This is the cylinder of a solvent syringe that delivers 10 ml over a 60 mm stroke at up to 10 bar. Users look through it for bubbles.

Take the floor of the steel head's socket as datum, and measure downwards. The socket is 18.3 mm in bore and 10 mm deep; a gasket, 15 mm inside and 18 mm outside, takes the first 0.8 mm. The piston is 14.44 mm in diameter and 18 mm long. Its top face runs from 1 to 61 mm. It carries an O-ring of 2 mm cord in a groove with an 11.2 mm root, which stands 15.2 mm across when free and wants about 15% squeeze. A yoke below rises to 98 mm.

The piston is put in from the open end, and nobody should have to tell one end of the barrel from the other. Everything from water to dichloromethane passes through. Quantity: 400 a year.

Clear, solvent-proof and smooth under a sliding seal means glass: borosilicate 3.3 precision-bore tube, shrunk on a mandrel to its bore, cut to length, with both mouths ground to a cone and polished. Tooling the mouths in the flame would swell the outside to about 18.8 mm, too wide for the socket, and honing would leave the bore matt.

A 14.6 mm bore gives 167.4 mm² x 60 mm = 10.0 ml and leaves the 2 mm cord 1.7 mm, a squeeze of 15%. The outside is 18 mm, to slip into the socket with 0.15 mm all round for adhesive.

The barrel is 82 mm long and ends at 82.8 mm. The piston's lower end reaches 79 mm, so it stays in the straight bore, and the yoke stays 15 mm away.

Each mouth opens to 15.6 mm over 1.6 mm, a cone of 17° per side, which leads in the 15.2 mm O-ring. Both ends are alike, so either can go into the head. The price is a 1.2 mm wall at the rim, where 10 bar gives about 7 MPa of hoop stress against 4.8 MPa in the straight part. That is near the usual limit for this glass, so each barrel needs a pressure test.

CAD program (build123d, mm):

```python
"""Syringe barrel. z = 0 is its lower, open end, 82.8 mm below the socket's floor; z points up."""

from build123d import *

SYRINGE_BORE = 14.6
BARREL_D = 18
BARREL_L = 82
BARREL_LEAD = (0.5, 1.6)


def outline(*corners, mode=Mode.ADD):
    """A polygon of corners (u, v) or (u, v, radius)."""
    face = Face(Wire.make_polygon([corner[:2] for corner in corners]))
    for u, v, radius in (corner for corner in corners if len(corner) == 3):
        face = face.fillet_2d(radius, [face.vertices().sort_by_distance((u, v, 0))[0]])
    add(face, mode=mode)


def turned(*corners):
    """Revolves a section of (radius, z) corners."""
    with BuildSketch(Plane.XZ) as section:
        outline(*corners)
    revolve(section.sketch, Axis.Z)


bore, (flare, lead) = SYRINGE_BORE / 2, BARREL_LEAD
with BuildPart() as barrel:
    turned((bore + flare, 0), (BARREL_D / 2, 0), (BARREL_D / 2, BARREL_L), (bore + flare, BARREL_L), (bore, BARREL_L - lead), (bore, lead))

result = barrel.part
```
